A small robot car is to measure its travel later with an optical gate, in steps of 15 mm or finer, on wheels of 66 mm diameter. The target for that gate turns with the wheel, on the free end of the gearbox shaft: 5.4 mm across, 3.7 over the flats, 8 mm long from its shoulder, which stands 1 mm out from the gearbox's side. It is pushed on and pulled off by hand, while the gearbox is off the chassis plate. The chassis plate lies 11.15 to 14.15 mm above the shaft's axis, with an opening 19 mm long and 5 wide, centred 4.4 mm from the shoulder. An arm 7 mm long and 17 wide crosses the opening at its middle. The gate will come down through that arm, with a leg on each side of the target. Torque is negligible, the speed is up to 200 rpm, and it works in room air. The need is 20,000 a year.

A wheel turn is 207 mm, so 15 mm steps need at least 14 slots. I take 20, for 10.4 mm each. They are 1.4 mm wide and 3.6 long at 9.8 mm radius, which leaves bars 1.7 mm wide there, near enough equal to the slots for a clean signal.

The disc is 26 mm across so that the slots come up to the plate's underside, where a gate can reach. Its rim enters the opening, and at 2 mm thick it keeps 1.5 mm clear on each side. That is less than the 8 mm it must slide to leave the shaft, so it goes on before the gearbox is raised to the plate, and comes off after the gearbox is lowered. Between the disc and the gearbox's side 1 + 5.4 - 2 = 4.4 mm stay free, so the gate's leg on that side must be thinner than that. Black ABS blocks the light and moulds the slots cleanly.

The 5.4 mm long hub sets the disc in the middle of the opening when it touches the shoulder. Its socket has 0.05 mm of play on the flats. Four small crush ribs, 0.1 mm tight and tapered over the first 3 mm, do the gripping, so a hand can fit it and pull it.

The part in build123d (millimetres):

```python
"""Encoder disc. Its free face lies on z = 0; the hub's mouth, at z = 5.4, meets the shaft's shoulder."""

from build123d import *

UP = (Align.CENTER, Align.CENTER, Align.MIN)
DOWN = (Align.CENTER, Align.CENTER, Align.MAX)
SIDES = (-1, 1)  # left, right
HUB_D = 8.6
SHAFT_D = 5.4
SHAFT_FLATS = 3.7
HUB_PLAY, CRUSH, CRUSH_R, CRUSH_X, CRUSH_LEAD = 0.05, 0.1, 0.5, 1.2, 3  # only the crush ribs grip, so a hand fits and pulls a hub
DISC_D, DISC_T, DISC_HUB_H, DISC_SLOTS, DISC_SLOT, DISC_SLOT_R = 26, 2, 5.4, 20, (3.6, 1.4), 9.8


def both(*spots):
    """Each spot on the left and on the right."""
    return [(x, side * y) for x, y in spots for side in SIDES]


def grid(size):
    return both((-size[0] / 2, size[1] / 2), (size[0] / 2, size[1] / 2))


def flatted(diameter, flats):
    """A circle with two flats that face +y and -y."""
    with BuildSketch(mode=Mode.PRIVATE) as outline:
        Circle(diameter / 2)
        Rectangle(diameter + 1, flats, mode=Mode.INTERSECT)
    return outline.sketch


def hub_socket(depth):
    """What a hub leaves free for the TT shaft, from its mouth at z = 0 toward +z: two flats, each with two crush ribs that start as a taper."""
    with BuildPart(mode=Mode.PRIVATE) as socket:
        extrude(flatted(SHAFT_D + HUB_PLAY, SHAFT_FLATS + HUB_PLAY), depth)
        with Locations((0, 0, CRUSH_LEAD)):
            with Locations(*grid((2 * CRUSH_X, SHAFT_FLATS - CRUSH + 2 * CRUSH_R))):
                Cone(CRUSH_R - 2 * CRUSH, CRUSH_R, CRUSH_LEAD, align=DOWN, mode=Mode.SUBTRACT)
                Cylinder(CRUSH_R, depth, align=UP, mode=Mode.SUBTRACT)
    return socket.part


with BuildPart() as disc:
    with BuildSketch():
        Circle(DISC_D / 2)
        with PolarLocations(DISC_SLOT_R, DISC_SLOTS):
            Rectangle(*DISC_SLOT, mode=Mode.SUBTRACT)
    extrude(amount=DISC_T)
    Cone(HUB_D / 2, HUB_D / 2 - 0.1, DISC_HUB_H, align=UP)
    add(Pos(0, 0, DISC_HUB_H) * Rot(180, 0, 0) * hub_socket(DISC_HUB_H), mode=Mode.SUBTRACT)
    chamfer(disc.faces().sort_by(Axis.Z)[-1].inner_wires()[0].edges(), 0.3)

result = disc.part
```
